Platform for a camera of up to 2.72 kg on a motorised head; 300 a year.

- Datum: the front face of an upright rail, 38.1 mm wide. Distances are measured forward from that face, and sideways from the rail's middle.
- Bracket underneath: 50.8 mm wide, from 5.8 mm behind the face to 9.5 in front. It has 6-32 threads at 5 forward, ±12.7, and at 1 behind the face, ±22.3.
- The plate slides up and down the rail with the bracket and should help to guide it.
- A gear turns 13.5 mm behind the face.
- The bracket's clamping knob turns under the middle of the plate, from 15.5 to 26.5 mm forward. It is 28.6 mm across and comes within 2.7 mm of the plate's underside.
- Camera: held from below by a 1/4-20 screw, 11.1 mm under its head, with a 15.9 mm washer 1.6 mm thick. ISO 1222 wants 4.5 mm of it above the plate.
- The screw must fit from 40 to 110 mm forward and up to 40 mm to either side, so that the camera can be balanced.
- Dry use, any tilt angle.

The screw fixes the thickness: 11.1 − 1.6 − 4.5 = 5 mm. I mill the plate from 6061-T6 and anodise it black.

The camera needs a fine choice of places, so there are eight rows of slots, 12.7 mm apart, from 23.5 to 112.4 mm forward. Each row has two long slots and a short one, 6.6 mm wide. The short one changes ends from row to row, so a web in one row faces a slot in the next. The screw gets within about 1 mm of any sideways position up to 44 mm. The row nearest the rail is an exception: within 19 mm of its middle the screw's head, 16 mm across and 6 high, would hit the bracket's knob. The camera's places start at 40 mm forward, so they don't need that row.

The webs are the weak section. In the row nearest the rail only 12.6 mm of width remains. With the camera in the outermost row it carries 26.7 × 0.089 = 2.4 N m, about 45 MPa, well under the 166 I allow.

A notch 38.16 mm wide fits round the rail with 0.06 mm of play and lengthens the bracket's guide. The plate is 101.6 mm wide and tapers to the bracket's width at the rail.

CAD program (build123d, mm):

```python
"""Camera plate. The origin is in the middle of the rail's front face, level with the plate's underside; forward is -x."""

from build123d import *

CLEAR_D = 3.7
SLIDE_W = 38.1
PLATE_REACH, PLATE_W, PLATE_T, PLATE_R, PLATE_CUT = 120.4, 101.6, 5, 2, 21
SLOT_W, SLOT_LONG, SLOT_SHORT, SLOT_WEB = 6.6, 32.5, 24, 3.3  # for the 1/4-20 camera screw of ISO 1222
SLOT_ROWS, SLOT_PITCH, SLOT_EDGE = 8, 12.7, 8
BRACKET_W = 50.8
CHEEK = 5.8
CHEEK_PLAY = 0.06
GUIDE_W = SLIDE_W + CHEEK_PLAY
NOTCH_R = 1.5
PLATE_SCREWS = [(x, side * y) for x, y in ((-5, 12.7), (1, 22.3)) for side in (-1, 1)]


def slot_row_x(row):
    return SLOT_EDGE - PLATE_REACH + row * SLOT_PITCH


def slot_row(row):
    """Middle and length of the three slots in a row; the short one changes ends from row to row."""
    way = -1 if row % 2 else 1
    first = -(SLOT_LONG + SLOT_SHORT) / 2 - SLOT_WEB
    step = SLOT_LONG + SLOT_WEB
    return [(way * first, SLOT_LONG), (way * (first + step), SLOT_LONG), (way * step, SLOT_SHORT)]


with BuildPart() as plate:
    with BuildSketch() as outline:
        half = [(CHEEK, BRACKET_W / 2), (CHEEK - PLATE_CUT, PLATE_W / 2), (-PLATE_REACH, PLATE_W / 2)]
        Polygon(*half, *[(x, -y) for x, y in reversed(half)], align=None)
        fillet(outline.vertices().filter_by(lambda v: v.X < 0), PLATE_R)
        with Locations((CHEEK - NOTCH_R, 0)):  # the notch runs on the rail's edges and lengthens the bracket's guide
            RectangleRounded(2 * CHEEK, GUIDE_W, NOTCH_R, mode=Mode.SUBTRACT)
        for length in (SLOT_LONG, SLOT_SHORT):
            with Locations(*[(slot_row_x(row), y) for row in range(SLOT_ROWS) for y, long in slot_row(row) if long == length]):
                SlotOverall(length, SLOT_W, rotation=90, mode=Mode.SUBTRACT)
    extrude(amount=PLATE_T)
    with Locations(*PLATE_SCREWS):
        Hole(CLEAR_D / 2)

result = plate.part
```
